A vacuum squeegee has two flexible blades with a suction channel between them. The rear one wipes; this is the front one, which has to let the water in.

It lies on the concave front face of a curved beam: radius 605 mm, 46° to each side of the middle, from 30 to 55 mm above the floor. Six thumb screws hold it, at ±8°, ±24° and ±40°, 42.5 mm up. Their shoulders are 8 mm in diameter and 4.7 mm long, and clamp a 2 mm steel strap over the blade, 30 to 54 mm high.

These heights hold while the blades just touch the floor; in work the beam sinks 3 mm further, until its castors carry it, and a blade is folded by as much. Air leaves through one 32 mm port, and a rubber block closes each end of the channel. Floors carry oil, grit and detergent. Cleaners replace the blade by hand. We need 300 a year, plus spares.

Water must enter low and fast, so the lower edge has eight notches, 8 mm wide and 10 mm high, 10° apart. With 3 mm folded away they leave 8 × 8 × 7 = 448 mm² of opening. The port has 804 mm², so the air is fastest at the floor, where it picks up the water.

The material is 3 mm NBR sheet, for oil and detergent. It is cut flat and simply laid into the beam's curve; a moulded curve would need a tool and gain nothing.

Blade and strap together are 5 mm, and the screws' shoulders stop at 4.7 mm. The rubber is thus squeezed by 10% however hard somebody turns the screws. That asks for sheet of full thickness: 3 mm sheet is commonly sold to ±0.3 mm, and at 2.7 mm nothing would be squeezed. Sheet under 2.9 mm, where 7% is left, must be turned back. The holes are 9 mm for the 8 mm shoulders, which lets the flat strip settle on the curve.

The strip is 54 mm high, level with the strap's top, and 30 mm of it hang free below the beam to flex.

The model, in CadQuery:

```python
"""Front blade. Its notches let the water in between the blades.

The origin lies at the height of the unbent blade's lower edge, 280 mm behind the centre of the beam's curve. The machine drives toward -y.
"""

from math import cos, radians, sin
import cadquery as cq


def polar(r, angle, centre=(0, 0)):
    return centre[0] + r * cos(radians(angle)), centre[1] + r * sin(radians(angle))


CLEAR = {3: 3.4, 4: 4.5, 5: 5.5, 6: 6.6, 8: 9, 10: 11}  # ISO 273, medium
BEAM_R, BEAM_CENTRE, BEAM_ANGLE, BEAM_W, BEAM_Z = 630, (0, -280), 46, 50, (30, 55)
BLADE_T = 3
STRAP_ANGLES = range(-40, 41, 16)


def sector(plane, r0, r1, middle, half, centre=(0, 0)):
    """The sketch of a part of a ring, half degrees to each side of the direction middle."""
    inner, outer = ([polar(r, middle + k * half, centre) for k in (-1, 0, 1)] for r in (r0, r1))
    return (
        plane.moveTo(*inner[0])
        .lineTo(*outer[0])
        .threePointArc(outer[1], outer[2])
        .lineTo(*inner[2])
        .threePointArc(inner[1], inner[0])
        .close()
    )


def radial(angle, centre=(0, 0)):
    """The upright plane that looks outward from a centre."""
    return cq.Plane(origin=(*centre, 0), xDir=(*polar(1, angle + 90), 0), normal=(*polar(1, angle), 0))


STRAP_Z = sum(BEAM_Z) / 2
BEAM_FRONT = BEAM_R - BEAM_W / 2

r = BEAM_FRONT - BLADE_T
t = BLADE_T
low = 0
notches = range(-35, 36, 10)

piece = sector(cq.Workplane("XY", origin=(0, 0, low)), r, r + t, 90, BEAM_ANGLE, BEAM_CENTRE).extrude(BEAM_Z[1] - 1 - low)

for angle in STRAP_ANGLES:
    piece = piece.cut(
        cq.Workplane(radial(90 + angle, BEAM_CENTRE))
        .workplane(offset=r - 2)
        .moveTo(0, STRAP_Z)
        .circle(CLEAR[8] / 2)
        .extrude(t + 4)
    )

for angle in notches:
    piece = piece.cut(
        cq.Workplane(radial(90 + angle, BEAM_CENTRE))
        .workplane(offset=r - 2)
        .moveTo(0, 4.5)
        .rect(8, 11)
        .extrude(t + 4)
    )

result = piece
```
